Two of these, facing each other, guide a 5 mm rope to the middle of an anchor winch's bow roller, so we need 20,000 a year. The rope itself runs on a 20 mm brass sleeve between them.

Datum: the shoulder on the sleeve. From there outward the sleeve has a knurled seat, 18.1 mm in diameter and 24 mm long, and your part is fixed on it. A steel hoop stands 24.5 mm out from the shoulder, and its stop pins 24 mm. Your part mustn't touch them, but the rope mustn't fit between either. Nothing else is nearer than 53 mm to the axis. A rising anchor's shank is dragged against the outer rim, and the rope slides down the inner face under load. Salt water, sun and sand are normal.

Rope and shank both rub here, so the part needs a tough, wear-resistant nylon. It is black, UV-stabilised PA12, since PA6 swells too much here, as the bore shows below.

It is 22.5 mm wide, which leaves 2 mm to the hoop and 1.5 mm to the pins, less than half the rope. The rim is 104 mm across, 1 mm inside the free radius while dry. It is 4 mm thick and fully rounded, since the shank drags over it. From the rim a gently convex curve of 90 mm radius leads the rope down to a nose 28 mm across, beside the sleeve.

A solid cone would sink and warp, so it is cored from the outer side to an even wall of about 3 mm, with eight thin ribs between hub and rim. The ribs stop 2 mm short of the outer face. Everything draws straight out of the mould.

The bore is 17.8 mm, a press fit on the seat with its full 0.3 mm over the 5 mm next to the shoulder. Beyond that it opens slightly for draft, and the press fades out toward the outer face. Soaked PA6 grows by about 2.5%, which would open the bore by 0.45 mm, and the half would come loose in the wet. It would also add 1.3 mm to the rim's radius, 0.3 mm more than is free. PA12 grows by only about 0.3%. Soaked, that keeps about 0.25 mm of press on the knurl, where an 18 mm bore would keep only 0.05 mm, and 0.8 mm free outside the rim.

CAD program (CadQuery, mm):

```python
"""Roller half. Its outer face lies on z = 0 and the sleeve's shoulder on z = 22.5, so z runs inward."""

import cadquery as cq

ROLLER_D, ROLLER_X, WAIST_X, RIM_T, RIM_W, ROLLER_RIBS = 104, 47.5, 25, 4, 7, 8
SLEEVE_D = 20
SLEEVE_SEAT = 18.1


def roller_dome():
    """A roller half before it is cored out; its rim lies on z = 0."""
    rim, height, nose = ROLLER_D / 2, ROLLER_X - WAIST_X, SLEEVE_D / 2 + 4
    return (
        cq.Workplane("XZ")
        .polyline([(nose, height), (0, height), (0, 0), (rim - RIM_T / 2, 0)])
        .threePointArc((rim, RIM_T / 2), (rim - RIM_T / 2, RIM_T))
        .lineTo(rim - RIM_W + 1, RIM_T)
        .radiusArc((nose, height), -90)
        .close()
        .revolve(360, (0, 0), (0, 1))
    )


dome, rim, height, hub = roller_dome(), ROLLER_D / 2, ROLLER_X - WAIST_X, SLEEVE_D / 2 + 1.5
bore = (SLEEVE_SEAT - 0.3) / 2  # soaked PA12 keeps about 0.25 mm of this press
ribs = (
    cq.Workplane(cq.Plane(origin=(0, 0, height), xDir=(1, 0, 0), normal=(0, 0, -1)))
    .polarArray(rim / 2 + 3, 0, 360, ROLLER_RIBS)
    .rect(rim - 6, 2.1)
    .extrude(height - 2, taper=0.6)
)
hollow = (
    cq.Workplane("XZ")
    .polyline([(hub + 2.5, height - 3), (hub + 0.4, height - 3), (hub, 0), (rim - RIM_W, 0)])
    .radiusArc((hub + 2.5, height - 3), -87)
    .close()
    .revolve(360, (0, 0), (0, 1))
    .cut(ribs)
)
half = (
    dome.cut(hollow)
    .faces(">Z")
    .workplane(origin=(0, 0, height))
    .hole(2 * bore)
    .cut(cq.Workplane(obj=cq.Solid.makeCone(bore + 0.25, bore, height - 5)))  # draft behind the seat
)

result = half
```
